This part ends a pneumatic piston: it carries one seal and one guide ring and traps a magnet that switches outside the cylinder must sense. Datum: the piston's shoulder, distances along the axis, in mm.

- Piston stem: 5.97 across, 12.7 long from the shoulder. A push-on ring, 12 across and 1 high, grips it.
- Magnet: ring 19 × 12 × 3, against the shoulder.
- Cylinder: 21. The cylinder's end cover allows 13.4 from the shoulder.
- Wear ring: 20.8 outside, 18.8 inside, 3 wide.
- Lip seal: 15 inside, 2.5 wide, at the free end.
- No air may leak along the stem; an O-ring 6 × 1 is in stock.
- 0.6 MPa on the free end.
- 40,000 a year.

Aluminium 6061-T6 does not draw the magnet's field away from the switch. All features are round, so the part is turned from bar, with bore and grooves in one chucking to keep the seal true to the stem.

A hub 11.9 mm across fills the magnet's bore. It is 0.1 longer than the magnet, so the hub meets the shoulder and the brittle ring is never squeezed. At the hub's face a 7.6 mm gland, 1.3 deep, takes the O-ring. The space of (7.6 − 5.97) / 2 = 0.82 mm squeezes its cord by 18%.

The wear ring's groove comes first and the seal's groove nearer the free end, which lies 13 mm from the shoulder. A pocket there, 12.5 across and 3 deep, sinks the push-on ring and leaves 1.25 mm of wall under the seal. Air presses the retainer onto the shoulder, so the ring holds little more than seal drag.

CAD program (CadQuery, mm):

```python
"""Seal retainer. Traps the magnet and carries a wear ring and a seal. z = 0 is the middle of the piston: its shoulder is at z = -23.5, the free end at z = -36.5."""

import cadquery as cq

edge_break, lead_in = 0.3, 0.5
piston_d = 20.5
piston_half = 36.5
rack_half = 23.5
wear_groove_d, wear_groove_at, wear_groove_w = 18.8, 27.6, 3.2
seal_groove_d, seal_groove_at, seal_groove_w = 15, 31.8, 3
magnet_bore = 12
magnet_t = 3
magnet_play = 0.1
stem_d = 6
gland_d = 7.6
gland_depth = 1.3
push_room_d = 12.5
push_room_depth = 3


def piston_head(way):
    """The wear ring's and the seal's grooves and the end land, as (radius, z) points; way is the sign of z, -1 on this part."""
    points = []
    for d, at, width in ((wear_groove_d, wear_groove_at, wear_groove_w), (seal_groove_d, seal_groove_at, seal_groove_w)):
        points += [(piston_d / 2, at), (d / 2, at), (d / 2, at + width), (piston_d / 2, at + width)]
    points += [(piston_d / 2, piston_half - lead_in), (piston_d / 2 - lead_in, piston_half)]
    return [(r, way * z) for r, z in points]


hub_r, flange_z = (magnet_bore - magnet_play) / 2, -rack_half - magnet_t - magnet_play
retainer = (
    cq.Workplane("XZ")
    .polyline([
        (stem_d / 2, -rack_half - gland_depth), (gland_d / 2, -rack_half - gland_depth), (gland_d / 2, -rack_half - edge_break),
        (gland_d / 2 + edge_break, -rack_half), (hub_r - edge_break, -rack_half),
        (hub_r, -rack_half - edge_break), (hub_r, flange_z), (piston_d / 2, flange_z), *piston_head(-1), (push_room_d / 2, -piston_half),
        (push_room_d / 2, push_room_depth - piston_half), (stem_d / 2, push_room_depth - piston_half)])
    .close()
    .revolve(360, (0, 0, 0), (0, 1, 0))
)

result = retainer
```
